In a spraying drone's nose, a shelf on the front beam carries electronics and a camera below, about 1.2 kg at up to 2 g. With x forward from the beam's face, y from its middle and z from its lower edge, the beam has M4 threads at y = ±35, z = 18 and 42 mm, and at y = ±112, z = 30 mm; corner brackets stand beyond it from y = ±147 mm. A cover drops over the shelf, its inside 113.5 mm ahead within y = ±57.5 mm and 98.5 mm beyond, as far as y = ±152 mm, then slanting back to y = ±175 mm at x = 38 mm; it is screwed at the front, z = 7.5 mm, and to a post at x = 33 mm. A circuit board of 58 x 102 mm has holes 49 x 93 mm apart about x = 65, y = -92 mm; the camera bracket's screws are at x = 55, y = ±41 mm, and leads rise at (33, 28) and (16, -90) mm. Spray gets in; 1,000 a year.

So many fixings in one floor call for a moulding. PA6-GF30 is stiff enough at 2.5 mm, and the holes are drilled afterwards in a jig.

The load hangs about 60 mm ahead of the beam: 24 N x 60 mm = 1.4 N m. Four braced lugs take it up the beam's face. The upper screws stand 40 mm above the floor's underside, so together they pull with only 36 N.

An 8 mm rim stiffens the floor and follows the cover's inside. The cover leaves the corners open where the arms meet the frame, so a splash wall rises there to z = 78 mm. Water that still enters leaves by two 3 mm drains. The board stands on four bosses, 9.5 mm above the floor and out of any puddle. Left square, its corner at x = 36, y = -143 mm would clear the splash wall by only 0.16 mm, which the moulding's tolerance can use up. The board's designer is asked to cut that corner off by 2 mm, which leaves 1.5 mm.

Two 15 mm holes take sealing grommets for the leads. A block inside the front rim gives the cover's screw enough depth to hold. Walls, bosses and lugs are drafted upward, so that the tool can open without slides. The lugs' backs, up to 46 mm high, would drag in the tool if they stood upright, so they lean by 0.5°, which is 0.4 mm at the top. Drawn up to the beam, the shelf's front then sits 1 mm higher, and the cover with it. Over the frame, 55 mm behind the beam's face, the cover's edge sinks by 0.5 mm, so the cover's designer is asked to cut it that much higher there.

CAD program (build123d, mm):

```python
"""Front tray, in the drone's coordinates: the beam's front face lies at x = 265 and its lower edge at z = 422."""

import functools
import math
from collections import namedtuple
from build123d import *

FRAME_Z = 452  # middle of the frame's tubes
BEAM_X = 265
GROMMET_Y = (-66, 0, 66)
COCK_THREAD, COCK_PITCH = 13.16, 1.337  # G1/4
COVER_DRAFT = 1.5
COVER_Z = 424
TRAY_T, TRAY_RIM = 2.5, 8  # the floor's thickness, and the rim's height from the floor's underside
TRAY_Z = COVER_Z + TRAY_T
TRAY_LUG_Y, TRAY_LUG_W, LUG_T, TRAY_SCREW_Z = 35, 22, 3.3, (440, 464)
END_LUG_Y, END_LUG_W = 112, 16  # screwed through the crossbeam into a bracket's tab
FRONT_TRAY_PLAN = [(378.1, 0), (378.1, 53), (362.5, 53), (362.5, 150), (303, 173), (303, 150), (283, 131), (BEAM_X, 131), (BEAM_X, 0)]
COVER_SCREW_Z = 429.5
POST_X = 298
BOARD_Z = 436
HUB_AT = (330, -92)
HUB_SCREWS = [(x, y) for x in (24.5, -24.5) for y in (46.5, -46.5)]
RADAR_LEAD_AT = (281, -90)
TRAY_DRAIN = (280, 3)
LEAD_GROMMET, SPLASH_T, SPLASH_TOP = (15, 17.5, 2), 3.4, {1: 500, -1: 488}  # a plug passes the grommet's hole; a wall in each tray's corners keeps spray out
CAMERA_AT = (328, 0, 358)
YOKE_SCREW = (-8, 41)
LEAD_HOLE = (-30, 28, LEAD_GROMMET[0])
PITCH = {3: 0.5, 4: 0.7, 5: 0.8, 6: 1, 8: 1.25, COCK_THREAD: COCK_PITCH}
UP, DOWN = (Align.CENTER, Align.CENTER, Align.MIN), (Align.CENTER, Align.CENTER, Align.MAX)
X = Vector(1, 0, 0)
Z = Vector(0, 0, 1)
once = functools.cache
Hole = namedtuple("Hole", "at along d depth thread sink fit flat", defaults=(0, 0, False, False))


def tan(degrees):
    return math.tan(math.radians(degrees))


def facing(at, way):
    """The place at a point whose z axis points that way."""
    return Plane(origin=at, z_dir=way).location


def both_sides(half):
    """A closed outline from its left half, which starts and ends on y = 0."""
    return half[1:-1] + [(x, -y) for x, y in half[-2:0:-1]]


def shape(points, radius=0, plane=Plane.XY):
    """A sketch through these corners, rounded by the radius."""
    area = sum(a[0] * b[1] - a[1] * b[0] for a, b in zip(points, [*points[1:], points[0]]))
    with BuildSketch(plane) as sketch:
        Polygon(*(points if area > 0 else points[::-1]), align=None)
        if radius:
            fillet(sketch.vertices(), radius)
    return sketch.sketch


def oblong(length, width, radius, at=(0, 0), plane=Plane.XY):
    with BuildSketch(plane) as sketch:
        with Locations(at):
            RectangleRounded(length, width, radius) if radius else Rectangle(length, width)
    return sketch.sketch


def peg(places, d, height, draft=0, mode=Mode.ADD):
    """Feature: round bosses or pockets that narrow by the draft; a negative height points down."""
    with Locations(*places):
        align, tip = (UP if height > 0 else DOWN), d / 2 - abs(height) * tan(draft)
        if draft:
            Cone(*((d / 2, tip) if height > 0 else (tip, d / 2)), abs(height), align=align, mode=mode)
        else:
            Cylinder(d / 2, abs(height), align=align, mode=mode)


def drill(holes):
    """Feature: drilled, tapped and countersunk holes."""
    tools = []
    for hole in holes:
        r, core = hole.d / 2, (hole.d - PITCH[hole.d]) / 2 if hole.thread else hole.d / 2
        mouth = [(hole.sink / 2 + 1, -1), (r, hole.sink / 2 - r)] if hole.sink else [(r, -1 if hole.thread else 0)]
        step = [(r, hole.thread), (core, hole.thread)] if 0 < hole.thread < hole.depth else []
        profile = [(0, mouth[0][1]), *mouth, *step, (core if step else r, hole.depth), (0, hole.depth)]
        tools.append(facing(hole.at, hole.along) * Solid.revolve(shape(profile, plane=Plane.XZ).face(), 360, Axis.Z))
    add(tools, mode=Mode.SUBTRACT)


TRAY_LUGS = [(way * y, wide, screws) for way in (1, -1) for y, wide, screws in ((TRAY_LUG_Y, TRAY_LUG_W, TRAY_SCREW_Z), (END_LUG_Y, END_LUG_W, (FRAME_Z,)))]


def tray(plan, way, bosses):
    """Feature: a floor with a rim, a splash wall in each corner, four braced lugs for the crossbeam, and bosses for a board. way: 1 in front, -1 behind."""
    floor = shape(both_sides(plan), 3, Plane.XY.offset(COVER_Z))
    extrude(floor, TRAY_RIM, taper=COVER_DRAFT)
    with BuildSketch(Plane.XY.offset(TRAY_Z)) as room:
        add(shape(both_sides(plan), 3))
        offset(amount=-TRAY_T - 0.1, kind=Kind.INTERSECTION)
    extrude(room.sketch, TRAY_RIM, taper=-0.6, mode=Mode.SUBTRACT)
    corner, top = plan[-2:-6:-1] if way > 0 else plan[1:5], SPLASH_TOP[way]
    edge, end = corner[-1]
    outside = [(way * (BEAM_X + 6), corner[0][1] - 0.2), *((x + way * 0.2, y - 0.2) for x, y in corner[1:-1]), (edge + way * 0.2, end - 4)]
    inside = [(x + way * across, y - along) for (x, y), (across, along) in zip(outside, ((0, SPLASH_T), (SPLASH_T * 0.4, SPLASH_T), (SPLASH_T, SPLASH_T * 0.4), (SPLASH_T, 0)))]
    for side in (1, -1):
        extrude(shape([(x, side * y) for x, y in outside + inside[::-1]], plane=Plane.XY.offset(TRAY_Z)), top - TRAY_Z, taper=0.55)
    for y, wide, screws in TRAY_LUGS:
        top = screws[-1] + 6
        side = [(BEAM_X, COVER_Z), (BEAM_X + 21, COVER_Z), (BEAM_X + 20.9, TRAY_Z + 4), (BEAM_X + 4, top), (BEAM_X + (top - COVER_Z) * tan(0.5), top)]  # the back leans, so that it leaves the tool
        with BuildPart(mode=Mode.PRIVATE) as lug:
            extrude(shape([(way * x, z) for x, z in side], plane=Plane.XZ.offset(-y)), wide, both=True)
            extrude(oblong(80, wide, 0, (way * BEAM_X, y), Plane.XY.offset(COVER_Z)), top - COVER_Z, taper=0.55, mode=Mode.INTERSECT)
            extrude(oblong(30, wide - 2 * TRAY_T - 1, 0, (way * (BEAM_X + LUG_T + 15), y), Plane.XY.offset(TRAY_Z)), top - TRAY_Z, taper=-0.55, mode=Mode.SUBTRACT)
        add(lug.part)
    peg([(*p, TRAY_Z) for p in bosses], 6.4, BOARD_Z - TRAY_Z, 1)
    peg([(*p, BOARD_Z) for p in bosses], 2.4, TRAY_Z - BOARD_Z, 0.5, Mode.SUBTRACT)


def lug_holes(way):
    return [Hole((way * (BEAM_X + LUG_T - (z - TRAY_Z) * tan(0.55)), y, z), -way * X, 4.5, 4) for y, _, screws in TRAY_LUGS for z in screws]


def floor_holes(way):
    """For the radar's lead, and to let out what water gets in."""
    drains = [Hole((way * TRAY_DRAIN[0], y, TRAY_Z), -Z, TRAY_DRAIN[1], TRAY_T + 1) for y in (GROMMET_Y[0], GROMMET_Y[2])]
    return [Hole((way * RADAR_LEAD_AT[0], way * RADAR_LEAD_AT[1], TRAY_Z), -Z, LEAD_GROMMET[0], TRAY_T + 1), *drains]


HUB_BOSSES = [(HUB_AT[0] + x, HUB_AT[1] + y) for x, y in HUB_SCREWS]
YOKE_SCREWS = [(CAMERA_AT[0] + YOKE_SCREW[0], way * YOKE_SCREW[1]) for way in (1, -1)]
FRONT_TRAY_HOLES = [*lug_holes(1), *[Hole((*p, TRAY_Z), -Z, 4.5, TRAY_T + 1) for p in [*YOKE_SCREWS, (POST_X, 0)]], Hole((CAMERA_AT[0] + LEAD_HOLE[0], LEAD_HOLE[1], TRAY_Z), -Z, LEAD_HOLE[2], TRAY_T + 1),
                    Hole((FRONT_TRAY_PLAN[0][0], 0, COVER_SCREW_Z), -X, 2.3, 13), *floor_holes(1)]


def cover_boss(x, y):
    """Feature: the block that takes a cover's screw, just inside the rim at x."""
    extrude(oblong(11, 5.9, 1, (x - math.copysign(5.6, x), y), Plane.XY.offset(TRAY_Z)), COVER_SCREW_Z + 4 - TRAY_Z, taper=COVER_DRAFT)


@once
def front_tray_blank():
    with BuildPart() as part:
        tray(FRONT_TRAY_PLAN, 1, HUB_BOSSES)
        cover_boss(FRONT_TRAY_PLAN[0][0], 0)
    return part.part


blank = front_tray_blank()
holes = FRONT_TRAY_HOLES

with BuildPart() as part:
    add(blank)
    drill(holes)

result = part.part
```
